This crosspiece ties three rods of an air cylinder together and carries the customer's tool. Take the piston rod's axis as datum. The piston rod is 10 mm; two 14 mm guide rods lie 29 mm to each side at the same height. All three have M6 threads in their ends, 14.5 mm deep. The guide rods must be located exactly. The piston rod has its own bush and must not be forced off its line.

Tools bolt flat to the front on four M5 threads, 30 mm apart across and 20 mm in height, centred on the datum, with 7 H7 recesses 1.6 mm deep. They are changed often. The load is 100 N across the rods, 50 mm ahead of the front face, plus 314 N of push. The machine's mounting plate lies 17 mm below the axis. The cylinder's housing, 36 mm high, stands on that plate, and the retracted crosspiece stops 2 mm ahead of it. Quantity: 5,000 a year, for dry indoor use.

I mill the yoke from flat bar of steel C45 and zinc plate it. An M6 screw at 8 N m clamps with about 6.7 kN, which is 150 MPa under its head, and the M5 threads must outlast many tool changes. Steel takes both at a thickness of 12 mm.

The plate is 81 x 34 mm and reaches 16 mm below the axis, 1 mm clear of the mounting plate. At the back, two 14 mm pockets, 2 mm deep, locate the guide rods. The middle pocket is 10.2 mm, so the piston rod finds its own line before its screw clamps it.

From the front, 11 mm counterbores 6.4 mm deep sink the 6 mm screw heads, so a tool lies flat. That leaves 3.6 mm of steel between head and rod. The tool threads go right through, and their 7 mm recesses are cut from the same side as the counterbores. A tool's screws may reach no more than 12 mm into the plate, or their ends can strike the housing.

The 2 mm gap to the housing can pinch a finger: at 10 bar the cylinder pulls the yoke back with 236 N. A finger needs 25 mm to stay unhurt, and the brief sets 2 mm, so the yoke can't prevent this. I ask the machine's designer for a guard that keeps hands out of the gap over the whole stroke, at whose end it is 52 mm wide. The machine must not run without it.

The model, in build123d:

```python
"""Yoke. Lies on its back, the origin on the piston rod's axis."""

from math import radians, tan
from build123d import *

AXIS_Z = 17
GUIDE_X = 29
LEAD_IN = 0.3
EDGE = 0.2
M5 = 5
HOUSING_H = 36
RECESS_D, RECESS_DEPTH = 7, 1.6  # H7 for centring sleeves
GUIDE_D = 14
YOKE_W, YOKE_H, YOKE_T = 81, 34, 12
YOKE_BEVEL = 2
YOKE_PILOT_DEPTH = 2
ROD_PILOT_D = 10.2  # lets the piston rod find its own line
YOKE_HOLE_D, YOKE_CBORE_D, YOKE_CBORE_DEPTH = 6.6, 11, 6.4  # for M6 cap screws
TOOL_PITCH_X, TOOL_PITCH_Z = 30, 20
YOKE_RISE = HOUSING_H / 2 - AXIS_Z  # the yoke is centred on the housing, not on the rods
TOOL_HOLES = [(i * TOOL_PITCH_X / 2, k * TOOL_PITCH_Z / 2) for i, k in ((-1, -1), (1, -1), (1, 1), (-1, 1))]


def half_section(*corners):
    """The half section of a round piece about z, from (diameter, z) corners."""
    with BuildSketch(Plane.XZ) as section:
        with BuildLine():
            Polyline(*[(d / 2, z) for d, z in dict.fromkeys(corners)], close=True)
        make_face()
    return section.sketch


def seat(d, depth, lead_in=LEAD_IN, angle=45):
    """The room of a flat-bottomed hole down from z = 0, its mouth chamfered at that angle to the axis."""
    with BuildPart() as room:
        revolve(half_section((0, 0), (d + 2 * lead_in, 0), (d, -lead_in / tan(radians(angle))), (d, -depth), (0, -depth)), Axis.Z)
    return room.part


rods = [(-GUIDE_X, 0), (0, 0), (GUIDE_X, 0)]
with BuildPart() as yoke:
    with BuildSketch() as outline:
        with Locations((0, YOKE_RISE)):
            Rectangle(YOKE_W, YOKE_H)
        chamfer(outline.vertices(), YOKE_BEVEL)
    extrude(amount=YOKE_T)
    chamfer(yoke.edges().group_by(Axis.Z)[0] + yoke.edges().group_by(Axis.Z)[-1], EDGE)
    with Locations(Plane.XY.offset(YOKE_T)):
        with Locations(*rods):
            add(seat(YOKE_CBORE_D, YOKE_CBORE_DEPTH), mode=Mode.SUBTRACT)
            Hole(YOKE_HOLE_D / 2)
        with Locations(*TOOL_HOLES):
            add(seat(RECESS_D, RECESS_DEPTH, EDGE), mode=Mode.SUBTRACT)
            Hole(M5 / 2)
    with Locations(rods[0], rods[2]):
        add(seat(GUIDE_D, YOKE_PILOT_DEPTH), rotation=(180, 0, 0), mode=Mode.SUBTRACT)
    add(seat(ROD_PILOT_D, YOKE_PILOT_DEPTH), rotation=(180, 0, 0), mode=Mode.SUBTRACT)

result = yoke.part
```
